- Rides on the back of a sliding gear rack. It shows two sensors where the rack is, and stops the rack if it runs too far.
- Datum: the dog's middle at mid-stroke, and the rack's back.
- Rack: 30 mm wide across its teeth, and the dog is centred on these; a plain strip beside them makes its back 35 wide. Its back can take threads 9.5 deep.
- Travel: 70.7 mm either way.
- Stops: bronze guides whose near faces are 87.7 mm either way; they stand 13.5 mm above the rack's back. Contact is wanted 3 mm past normal travel.
- Inductive sensors, range 4 mm: centred 79 mm either way, 14.5 mm above the rack's back. Each should switch in the last 6 mm of travel.
- If control fails, the drive can push with 15.6 kN at its peak.
- Two per shuttle, 600 a year.

One steel block does both jobs. Its length follows from the stops: 87.7 − 70.7 − 3 = 14 mm from middle to end, so it is 28 long. Its end then passes a sensor's centre 5.7 mm before the stroke ends.

It is 12 high. That leaves 2.5 mm to the sensors, inside their 4 mm range, and gives the guides a tall face to meet. It is 29 wide, so it stays within the rack's 30.

Two M6 screws hold it, 14 apart, with their heads sunk so that nothing stands up toward the sensors. If the drive pushes it against a guide, they see at most 15.6 kN / (2 × 20.1 mm²) = 388 MPa in shear, less what the clamped faces hold by their grip. Class 8.8 would yield in shear at about 0.58 × 640 = 371 MPa, so the screws must be class 12.9, which bears about 0.58 × 1080 = 626 MPa.

An inductive sensor needs steel and the shape is plain, so I mill it from free-cutting flat bar and zinc plate it.

The part in FreeCAD (millimetres):

```python
"""Rack dog."""

import FreeCAD as App
import Part
from FreeCAD import Vector

RACK_W = 30
DOG = (28, RACK_W - 1, 12)
DOG_SCREWS = [(-7, 0), (7, 0)]
CLEAR = {3: 3.4, 4: 4.5, 5: 5.5, 6: 6.6, 8: 9, 12: 13.5}
COUNTERBORE = {4: (8, 4.5), 6: (11, 6.5), 8: (14, 8.5)}
UP = Vector(0, 0, 1)


def level(points, z):
    return [Vector(x, y, z) for x, y in points]


def hole(shape, points, d, depth, out=UP):
    """Plain, reamed or tapped holes in a face that looks along out."""
    return shape.cut([Part.makeCylinder(d / 2, depth, p, out * -1) for p in points])


def counterbored(shape, points, m, depth, out=UP):
    shape = hole(shape, points, CLEAR[m], depth, out)
    return hole(shape, points, *COUNTERBORE[m], out)


part = Part.makeBox(*DOG, Vector(-DOG[0] / 2, -DOG[1] / 2, 0))
part = counterbored(part, level(DOG_SCREWS, DOG[2]), 6, DOG[2])

result = part
Part.show(result)
```
